The rear of a robot's base is closed by a plate through which all power, signals and earth pass.

Datum: plate centre, seen from outside; X right, Y up; mm.
- Box behind, of aluminium and earthed only through this plate: rim 220 wide, from Y −79 to 78, corners 14 (the upper two rounded from Y 68 and cut off at 78), with a gasket; M5 threads at (±104.5, ±55), (0, 71.5), (0, −73.5).
- Power plug at (45, 3): opening 35 × 86, four M4 screws on 32 × 103.
- Signal plug at (−45, 3): opening 35 × 65, four M4 on 32 × 83.
- Site earth: M6 stud at (0, −10), driven from inside.
- Five bonding wires inside, each with its own M5 screw: (±16, 48), (0, 48), (±8, 18).
- Clip for the earth wire, outside: M5 at (−11.5, −48).
- Plugs are pulled and levered by hand. Earth paths must conduct from metal to metal.
- IP54; 300 a year.

Fifteen screws need threads in this plate, and nuts behind it would be out of reach once the box is closed. So the plate itself is tapped.

I take 6 mm mild steel. That gives the M4 plug screws eight turns of thread, the M5 seven and the M6 stud six, and it stays flat on the gasket between screws up to 110 mm apart along the sides. Steel also stands repeated work on the earth screws better than aluminium would.

The outline and both plug openings are laser cut, and the round holes are drilled and tapped in a jig. Tumbling takes off the edges that hands and leads touch. The plate measures 222 × 160 mm, so it overlaps the box's rim by 1 mm, and by 2 mm at the top; only at the two upper corners does the rim stand out, by 0.8 mm. The six holes to the box are plain, 5.5 mm. Paint is masked off at the earth seats, and also under the heads of the six screws to the box: the gasket parts the plate from the box, so these screws carry the earth to it.

CAD program (build123d, mm):

```python
"""Connector plate."""

from typing import NamedTuple
from build123d import *

JIG_POINT = 0.3  # height of a 118 degree drill point, in diameters
PITCH = {3: 0.5, 4: 0.7, 5: 0.8, 6: 1, 8: 1.25, 10: 1.5, 12: 1.75, 16: 2, 20: 2.5}
TAP_DRILL = {3: 2.5, 4: 3.3, 5: 4.2, 6: 5, 8: 6.8, 10: 8.5, 12: 10.2, 16: 14, 20: 17.5}
CLEARANCE = {3: 3.4, 4: 4.5, 5: 5.5, 6: 6.6, 8: 9, 10: 11, 12: 13.5, 16: 18}
FROM_ABOVE = 1


def grid(x, y, centre=(0, 0)):
    return tuple((centre[0] + i * x / 2, centre[1] + j * y / 2) for i, j in ((1, 1), (-1, 1), (-1, -1), (1, -1)))


class Holes(NamedTuple):
    """Like holes that enter the level z of a frame, from above or below."""

    points: tuple
    z: float
    way: int
    d: float
    depth: float
    pitch: float = 0  # tapped
    through: bool = False
    sink: tuple = (0, 0, 0)  # counterbore or spot face: diameter, depth below z, height cleared above z
    reamed: bool = False
    pointed: bool = False  # ends in the drill's cone
    frame: Location = Location()

    @property
    def places(self):
        return [self.frame * Pos(x, y, self.z) * Rot(90 - 90 * self.way, 0, 0) for x, y in self.points]

    @property
    def core(self):
        return TAP_DRILL[self.d] if PITCH.get(self.d) == self.pitch else self.d - self.pitch

    @property
    def drilled(self):
        return self.depth + (0 if self.through else 3 * self.pitch + self.reamed)


class Screws(NamedTuple):
    """A set of like socket screws, and the holes that they need."""

    m: int
    length: float
    points: tuple
    low: bool = False  # with a low head

    def tapped(self, z, way, depth, **more):
        return Holes(self.points, z, way, self.m, depth, PITCH[self.m], **more)

    def clear(self, z, way, depth, **more):
        return Holes(self.points, z, way, CLEARANCE[self.m], depth, through=True, **more)

    def about(self, centre):
        return self._replace(points=tuple((x + centre[0], y + centre[1]) for x, y in self.points))

    def seated(self, frame, z, way):
        return [frame * place for place in self.clear(z, way, 0).places]


class Clip(NamedTuple):
    """Rubber-lined P-clip; its foot lies on z = 0 with the screw at the origin, and the cables run along X."""

    d: float
    width: float
    height: float
    offset: float
    tail: float
    screw: Screws
    grams: float
    seat: Location

    def tapped(self, depth, **more):
        return self.screw.tapped(0, FROM_ABOVE, depth, frame=self.seat, **more)


class Connector(NamedTuple):
    """Rectangular heavy-duty connector: its place on the plate, cut-out, screw pattern, and the lengths of base and hood."""

    at: tuple
    cutout: tuple
    holes: tuple
    base: float
    hood: float


AXIS = ((0, 0),)
BOX_W = 220
BOX_H = 158
BOX_WALL = 11
BOX_R = 14
BOX_ROOF = 4  # the box's top wall is so much thicker, so the top screw sits half as much lower
PLATE_T = 6
PLATE_SCREWS = Screws(5, 14, grid(BOX_W - BOX_WALL, 110) + ((0, (BOX_H - BOX_WALL - BOX_ROOF) / 2), (0, (BOX_WALL - BOX_H) / 2)))
PLUGS = POWER_PLUG, ENCODER_PLUG = Connector((45, 3), (35, 86), (32, 103), 113, 93.5), Connector((-45, 3), (35, 65), (32, 83), 93, 73)  # heavy-duty sizes 16 B and 10 B
PLUG_SCREWS = Screws(4, 10, tuple(p for plug in PLUGS for p in grid(*plug.holes, plug.at)))
EARTH_SCREW = Screws(6, 25, ((0, -10),))
BOND_SCREWS = Screws(5, 8, ((16, 48), (8, 18), (0, 48), (-8, 18), (-16, 48)))
EARTH_CLIP = Clip(6, 12, 5.3, 11.5, 6, Screws(5, 8, AXIS), 5, Pos(-11.5, -48, PLATE_T) * Rot(0, 0, -90))


def drill(*sets):
    """Cuts sets of holes in the part that is being built."""
    for holes in sets:
        wide, low, high = holes.sink
        deep = holes.depth + (0.5 if holes.through else holes.reamed)
        tool = Solid.make_cylinder(holes.d / 2, deep + 0.5, Plane.XY.offset(-deep))
        if holes.pitch and not holes.through:
            tool += Solid.make_cylinder(holes.core / 2, holes.drilled, Plane.XY.offset(-holes.drilled))
        if holes.pointed:
            tool += rod(holes.d, -deep, -deep - JIG_POINT * holes.d, top=0)
        if wide:
            tool += Solid.make_cylinder(wide / 2, low + high + 0.5, Plane.XY.offset(-low))
        add([place * tool for place in holes.places], mode=Mode.SUBTRACT)


def rod(d, low, high, at=(0, 0), frame=Location(), top=None):
    """A cylinder along the frame's Z, or a cone that ends in the diameter top."""
    plane = Plane(frame * Pos(*at, min(low, high)))
    if top is None:
        return Solid.make_cylinder(d / 2, abs(high - low), plane)
    return Solid.make_cone(*((d / 2, top / 2) if high > low else (top / 2, d / 2)), abs(high - low), plane)


def oblong(width, height, corner=0, at=(0, 0)):
    with BuildSketch() as sketch:
        with Locations(at):
            RectangleRounded(width, height, corner) if corner else Rectangle(width, height)
    return sketch.face()


CONNECTOR_PLATE_HOLES = {
    "box": PLATE_SCREWS.clear(PLATE_T, FROM_ABOVE, PLATE_T),
    "plugs": PLUG_SCREWS.tapped(PLATE_T, FROM_ABOVE, PLATE_T, through=True),
    "earth": EARTH_SCREW.tapped(PLATE_T, FROM_ABOVE, PLATE_T, through=True),
    "bonding": BOND_SCREWS.tapped(PLATE_T, FROM_ABOVE, PLATE_T, through=True),
    "clip": EARTH_CLIP.tapped(PLATE_T, through=True),
}

with BuildPart() as part:
    with BuildSketch():
        RectangleRounded(BOX_W + 2, BOX_H + 2, BOX_R)
        add([oblong(*plug.cutout, 2, plug.at) for plug in PLUGS], mode=Mode.SUBTRACT)
    extrude(amount=PLATE_T)
    drill(*CONNECTOR_PLATE_HOLES.values())

result = part.part
```
